A robot tool changer is locked by air at 4 to 7 bar or, when that fails, by springs, and this piston turns both into 14 mm of cam travel in a 100 mm bore. With the mating face as datum and the lock closed, the insert in front leaves an annular room from 49 to 95.6 mm across, with its roof at 3, its inner land at 11.3 and its outer land at 10; the cover's floor is at 35.8. Six springs, 19 mm across and 20 long when solid, stand on a 72 mm circle with their rear ends at 42; the cam has a 15.96 mm pilot, 4 long, and an M10 thread; a sensor in the wall reads 6 × 3 mm magnets; and 200 pistons are needed a year.

Stack height is the difficulty: the springs need length, yet the cylinder is short. The piston's front therefore rises 7.5 mm into the insert as a crown, and the spring pockets run up inside it to 5 mm below the mating face. That gives 37 mm locked and 23 mm unlocked. Without the crown only 15.5 mm would remain unlocked, less than the springs' 20 mm when solid.

It is turned from 7075-T6, and the pockets are milled. Their roofs are 1.5 mm thick, which 7 bar stresses to only about 22 MPa.

The body is 99.6 mm across and never touches the bore; a guide band does, beside the O-ring's groove. A central recess locates the cam's pilot, with a countersunk M10 from behind. Six magnet pockets lie between the spring pockets, so the piston works in any of six positions.

CAD program (build123d, mm):

```python
"""Piston."""

from collections import namedtuple
from math import cos, radians, sin, tan
from build123d import *

Thread = namedtuple("Thread", "d pitch core")
M3, M4, M5, M6 = Thread(3, 0.5, 2.5), Thread(4, 0.7, 3.3), Thread(5, 0.8, 4.2), Thread(6, 1, 5)
M8, M10 = Thread(8, 1.25, 6.8), Thread(10, 1.5, 8.5)
CLEAR = {M3: 3.4, M4: 4.5, M5: 5.5, M6: 6.6, M8: 9, M10: 11}
DRILL_ANGLE = 118
LEAD_IN = 0.5
FLANGE_ANGLES = range(0, 360, 60)
INSERT_BACK = -11.3
CYLINDER_END = -35
REAR_AIR_H = 0.8
NEST_INNER_R, NEST_OUTER_R, NEST_Z = 24.5, 47.8, -3  # room for the piston's crown
SINK_D = 20.6  # for DIN 7991 M10
STROKE = 14
CAM_PILOT_R = 8
CAM_PILOT_L = 4
PISTON_R, PISTON_FACE, PISTON_LAND_H, PISTON_BACK_LAND_R = 49.8, -11, 0.5, 21
CROWN_PLAY = 0.5  # round the crown, which holds the springs' front ends
COVER_FLOOR = CYLINDER_END - REAR_AIR_H
PISTON_BACK = COVER_FLOOR + STROKE
SEAL_GROOVE_Z, SEAL_GROOVE_W, SEAL_GROOVE_R = -16.4, 4, 47.5  # for a 95 x 3 O-ring
BAND_GROOVE_Z = -20.2
BAND_GROOVE_W = 2.7
BAND_GROOVE_R = 48.45
HUB_SEAL_R, HUB_SEAL_H = 10.7, 1.5  # for a 16 x 2 O-ring
SPRING_R, SPRING_ANGLES = 36, FLANGE_ANGLES
SPRING_POCKET_D = 19.6
SPRING_FRONT_Z = -5
MAGNET_R, MAGNET_D, MAGNET_H, MAGNET_ANGLES = 44, 6, 3, range(30, 360, 60)


def polar(r, angle):
    return r * cos(radians(angle)), r * sin(radians(angle))


def circle_of(r, angles, z=0):
    return [(*polar(r, a), z) for a in angles]


def outline(points, plane=Plane.XZ):
    """A closed sketch through points; a third number rounds that corner."""
    with BuildSketch() as sketch:
        Polygon(*[p[:2] for p in points], align=None)
        for x, y, radius in (p for p in points if len(p) == 3):
            fillet(sketch.vertices().sort_by_distance((x, y, 0))[0], radius)
    return plane.location * sketch.sketch


def point_of(d):
    return d / 2 / tan(radians(DRILL_ANGLE / 2))


def bore(*steps, point=False):
    """The room of a hole along -z, by steps of (diameter, depth)."""
    points, top = [(0, 0)], 0
    for d, depth in steps:
        points += [(d / 2, -top), (d / 2, -depth)]
        top = depth
    with BuildPart() as room:
        revolve(outline([*points, (0, -top - point * point_of(d))]), Axis.Z)
    return room.part


def sunk(head, d, depth):
    """A 90 degree countersink over a through hole."""
    with BuildPart() as room:
        revolve(outline([(0, 1), (head / 2, 1), (head / 2, 0), (d / 2, (d - head) / 2), (d / 2, -depth), (0, -depth)]), Axis.Z)
    return room.part


def drill(room, *places):
    with Locations(*places):
        add(room, mode=Mode.SUBTRACT)


def from_behind(points):
    return [Pos(*p) * Rot(180, 0, 0) for p in points]


def groove(outside, root, z, width):
    return [(outside, z + width), (root, z + width), (root, z), (outside, z)]


PISTON_REAR = PISTON_BACK + PISTON_LAND_H
CROWN_INNER_R, CROWN_OUTER_R, CROWN_Z = NEST_INNER_R + CROWN_PLAY, NEST_OUTER_R - CROWN_PLAY, NEST_Z - CROWN_PLAY
PISTON_FRONT = [(CROWN_OUTER_R - LEAD_IN, CROWN_Z), (CROWN_OUTER_R, CROWN_Z - LEAD_IN), (CROWN_OUTER_R, PISTON_FACE),
                (PISTON_R - LEAD_IN, PISTON_FACE), (PISTON_R, PISTON_FACE - LEAD_IN)]
PISTON_BEHIND = [(PISTON_BACK_LAND_R, PISTON_BACK), (PISTON_BACK_LAND_R, PISTON_REAR), (PISTON_R, PISTON_REAR)]
PISTON_HUB = [(CROWN_INNER_R + LEAD_IN, CROWN_Z), (CROWN_INNER_R, CROWN_Z - LEAD_IN), (CROWN_INNER_R, INSERT_BACK),
              (HUB_SEAL_R, INSERT_BACK), (HUB_SEAL_R, INSERT_BACK - HUB_SEAL_H), (CAM_PILOT_R, INSERT_BACK - HUB_SEAL_H),
              (CAM_PILOT_R, INSERT_BACK - CAM_PILOT_L - 0.5), (CLEAR[M10] / 2, INSERT_BACK - CAM_PILOT_L - 0.5)]

with BuildPart() as piston:
    revolve(outline([*PISTON_FRONT, *groove(PISTON_R, SEAL_GROOVE_R, SEAL_GROOVE_Z, SEAL_GROOVE_W),
                     *groove(PISTON_R, BAND_GROOVE_R, BAND_GROOVE_Z, BAND_GROOVE_W), *PISTON_BEHIND[::-1],
                     (CLEAR[M10] / 2, PISTON_BACK), *PISTON_HUB[::-1]]), Axis.Z)
    drill(sunk(SINK_D, CLEAR[M10], 6), *from_behind([(0, 0, PISTON_BACK)]))
    drill(bore((SPRING_POCKET_D, SPRING_FRONT_Z - PISTON_BACK)), *from_behind(circle_of(SPRING_R, SPRING_ANGLES, PISTON_BACK)))
    drill(bore((MAGNET_D + 0.1, MAGNET_H)), *from_behind(circle_of(MAGNET_R, MAGNET_ANGLES, PISTON_REAR)))

result = piston.part
```
